- Upper shell of a home robot's 90 mm round head. People lean on it with 100 N.
- Datum: head centre, z up, front along -y.
- Inside, a camera ball of radius 41.4 tilts about x, from 2 degrees down to 45 up. Its lens bezel is 13.4 across, and its lights and sensors reach 14.1 to each side. Its closed skin runs to 57 degrees below the lens. The motion sensor's cap stands 2 proud of the skin, and reaches 26 degrees above the lens.
- The lower shell meets the dome at z 0. Its lip, 1.5 high between radii 43 and 43.9, stops 20.5 each side of the front. There its edge has a notch: a cone of 26.2 degrees half angle, aimed 9 degrees up.
- Posts for 2 mm screws from below: x ±28, y ±20, tops at z 14.
- A 23 mm speaker stands at y 37.5, z -4, in a half baffle.
- Two open-topped cable forks stand at radius 40, 127 and 169 degrees from +x.
- 100,000 a year.

A sphere parted at its widest circle draws cleanly from the mould and spreads a hand's load as a shell, so this is a 2 mm ABS hemisphere. A slide from the front forms the camera slot.

The slot is about 32 wide at the skin, enough for the lights. It starts 11 degrees below level: the bezel's edge lies 9 degrees under the lens, and the ball tilts 2 down. With the ball at 45 up, that end needs skin to 56 degrees below the lens, and the ball has 57. It ends at 73 degrees, which leaves the crown whole but shades the lights near full tilt. The sensor's cap, too proud to pass under the wall, then reaches 71 degrees and clears that end by 1.5 mm.

Round the slot, down to z 0, the wall thickens inward to 2.8, leaving 0.8 to the ball. A tongue under the slot fills the lower shell's notch. Its inside drops almost straight, so that the core can draw; in the middle it thins from 1.8 at the slot to 0.7 at its lower edge, and stands 1.8 to 2.9 off the ball.

Four bosses with 1.6 mm pilots take the screws, so none shows. Ribs complete the speaker's baffle and close the cable forks.

The part in FreeCAD (millimetres):

```python
"""Dome."""

import FreeCAD as App
import Part
from FreeCAD import Vector
from math import cos, radians, sin, tan

WALL = 2  # shells
DRAFT, RIB_DRAFT = 1, 0.75
SEAM = 0.1  # between mouldings that meet
PILOT_D = 1.6
BOSS_D = 4.4
HEAD_R = 45
BALL_R = 41.4
BALL_GAP = 0.8
SLOT_HALF, SLOT_LOW, SLOT_HIGH, TONGUE_HALF, SLOT_BEVEL = 20.4, 9, 52.5, 26, 0.8  # degrees
BEAD_HALF, LIP_H = 19, 1.5
POST_X, POST_Y, POST_Z = 28, 20, 14
FORK_R = 40
FORK_ANGLES = (127, 169)
SPEAKER_D = 23
SPEAKER_Y = 37.5
SPEAKER_Z = -4
RIM_Y = -9
X, Y, Z = Vector(1, 0, 0), Vector(0, 1, 0), Vector(0, 0, 1)
SIDES = (1, -1)


def lean(length, angle=RIB_DRAFT):
    """What a draft takes off over a length."""
    return length * tan(radians(angle))


def peg(at, way, d, length, draft=RIB_DRAFT):
    """A round peg of diameter d at its start, which narrows along its way by the draft."""
    return Part.makeCone(d / 2, d / 2 - lean(length, draft), length, at, way)


def rib(at, width, thick, height, draft=RIB_DRAFT):
    """A rib of that section centred on a point, which thickens toward its root, a height above it (below it if negative)."""
    wires = []
    for rise in (0, height):
        x = width / 2 + lean(abs(rise), draft)
        y = thick / 2 + lean(abs(rise), draft)
        corners = [at + Vector(i * x, j * y, rise) for i, j in ((-1, -1), (1, -1), (1, 1), (-1, 1))]
        wires.append(Part.makePolygon(corners + corners[:1]))
    return Part.makeLoft(wires, True, True)


def ahead(elevation):
    """The direction that many degrees above straight ahead."""
    return Vector(0, -cos(radians(elevation)), sin(radians(elevation)))


def meridian(elevation, points):
    """A profile on the plane through the tilt axis whose own y points that many degrees above straight ahead."""
    corners = [X * x + ahead(elevation) * y for x, y in points]
    return Part.Face(Part.makePolygon(corners + corners[:1]))


def flank(half, bevel):
    """The side of a cone from the head's centre, which widens by so many degrees where it leaves the skin."""
    turn = [(r * sin(radians(angle)), r * cos(radians(angle))) for r, angle in ((HEAD_R - 0.5, half), (HEAD_R + 0.3, half + bevel))]
    return [*(turn if bevel else []), (lean(2 * HEAD_R, half + bevel), 2 * HEAD_R)]


def beam(elevation, half, bevel=0):
    """A cone from the head's centre."""
    profile = meridian(elevation, [(0, 0), *flank(half, bevel), (0, 2 * HEAD_R)])
    return profile.revolve(Vector(), ahead(elevation), 360)


def slot():
    """The camera slot: a cone swung about the tilt axis."""
    side = flank(SLOT_HALF, SLOT_BEVEL)
    profile = meridian(SLOT_LOW, [(0, 0), *side, *((-x, y) for x, y in side[::-1])])
    swing = profile.revolve(Vector(), Vector(-1, 0, 0), SLOT_HIGH - SLOT_LOW)
    return swing.multiFuse([beam(elevation, SLOT_HALF, SLOT_BEVEL) for elevation in (SLOT_LOW, SLOT_HIGH)]).removeSplitter()


POSTS = [Vector(s * POST_X, k * POST_Y, POST_Z) for s in SIDES for k in SIDES]


def dome_room():
    """The hollow of the dome; round the slot its wall comes in close to the camera ball."""
    close_r = BALL_R + BALL_GAP
    bead = rib(Vector(0, -HEAD_R, 0), 2 * BEAD_HALF, 2 * (HEAD_R + RIM_Y), HEAD_R, 2)
    bead = bead.cut(Part.makeSphere(close_r))
    room = Part.makeSphere(HEAD_R - WALL, Vector(), Z, 0, 90, 360).cut(bead)
    return room.fuse(peg(Vector(), Vector(0, 0, -1), 2 * close_r, HEAD_R, -RIB_DRAFT)).removeSplitter()


def lip(height, play=0):
    """The half lap between dome and head shell, which stops short of the tongue"""
    ring = Part.makeCylinder(HEAD_R - WALL / 2 - SEAM + play, height)
    ring = ring.cut(Part.makeCylinder(HEAD_R - WALL - 2 * play, height))
    half = BEAD_HALF + 1.5 - 3 * play
    return ring.cut(Part.makeBox(2 * half, HEAD_R, height, Vector(-half, -HEAD_R, 0)))


dome = Part.makeBox(4 * HEAD_R, 4 * HEAD_R, 2 * HEAD_R, Vector(-2 * HEAD_R, -2 * HEAD_R, 0))
dome = dome.fuse(beam(SLOT_LOW, TONGUE_HALF))
dome = dome.common(Part.makeSphere(HEAD_R))
dome = dome.cut(dome_room()).cut(slot())

inside = rib(Vector(0, SPEAKER_Y + 0.9, SEAM), HEAD_R, 1.4, HEAD_R / 2)  # upper half of the speaker's baffle
inside = inside.cut(Part.makeCylinder((SPEAKER_D - 4) / 2, 4, Vector(0, SPEAKER_Y - 1, SPEAKER_Z), Y))
for s in SIDES:  # its ends step over the lip
    inside = inside.cut(rib(Vector(s * HEAD_R / 2, SPEAKER_Y, LIP_H + 0.2), 11, 6, -(LIP_H + 0.2), DRAFT))
posts = [peg(at, Z, BOSS_D, HEAD_R / 2, -RIB_DRAFT) for at in POSTS]
forks = [rib(Vector(FORK_R + 1.5, 0, SEAM), 8, 1.2, HEAD_R / 2).rotated(Vector(), Z, angle) for angle in FORK_ANGLES]  # these shut the harness's forks
inside = inside.multiFuse(posts + forks)
inside = inside.common(Part.makeSphere(HEAD_R - WALL / 2 + SEAM))
for at in POSTS:
    inside = inside.cut(peg(at, Z, PILOT_D, 9))

dome = dome.fuse(inside).removeSplitter()
dome = dome.cut(lip(LIP_H + 0.2, SEAM))

result = dome.removeSplitter()
Part.show(result)
```
